Under a drone's 2 mm aluminium battery tray run two 10 mm tubular rails that carry a line release, and each rail hangs at two places. This part fills the space between tray and rail at one such place and forms the upper half of the grip; a tapped lower half closes it from beneath. M3 screws come down through 3.4 mm holes in the tray, 9 mm to either side of the rail's axis. The release has its own clamps on the same rails, which rise 8 mm above the axis and must pass under the tray. With 60 N on the line, the worst-placed hanging point carries about 25 N downward. Rain and vibration are normal; 80 a year.

What sets the height is the other clamp on the rail: it rises 8 mm, so I put this block's top 10 mm above the axis and leave 2 mm under the tray; the block itself is 9.7 mm high. The downward pull goes through the screws and the lower half, so this piece mainly has to stay stiff while it is squeezed.

It is milled from 6061 as a 26 x 10 mm block with a half-round seat for the rail. The 3.4 mm holes at 9 mm leave the same 2.3 mm of wall towards the seat and towards the ends. Ten millimetres along the rail steadies it for little weight.

The lower face stops 0.3 mm short of the rail's axis. With the same gap in the other half, the screws close on the tube and not on each other's faces, so vibration cannot shift the rail. The screws pass freely here; the thread is in the lower half.

The model, in CadQuery:

```python
"""Rail hanger."""

import cadquery as cq

M3_CLEAR = 3.4
CLAMP_SLIT = 0.6
RAIL_D = 10
HANGER_H = 10
RAIL_CLAMP_L = 26
RAIL_CLAMP_W = 10
RAIL_BOLT_X = 9
length = RAIL_CLAMP_L
width = RAIL_CLAMP_W
height = HANGER_H
bore = RAIL_D
bolt_at = RAIL_BOLT_X
hole = M3_CLEAR

rail = cq.Workplane("XZ").circle(bore / 2).extrude(width, both=True)

result = (
    cq.Workplane("XY", origin=(0, 0, CLAMP_SLIT / 2))
    .box(length, width, height - CLAMP_SLIT / 2, centered=(True, True, False))
    .edges("|Y")
    .chamfer(0.4)
    .faces(">Z")
    .workplane(origin=(0, 0, height))
    .pushPoints([(-bolt_at, 0), (bolt_at, 0)])
    .hole(hole)
    .cut(rail)
)
```
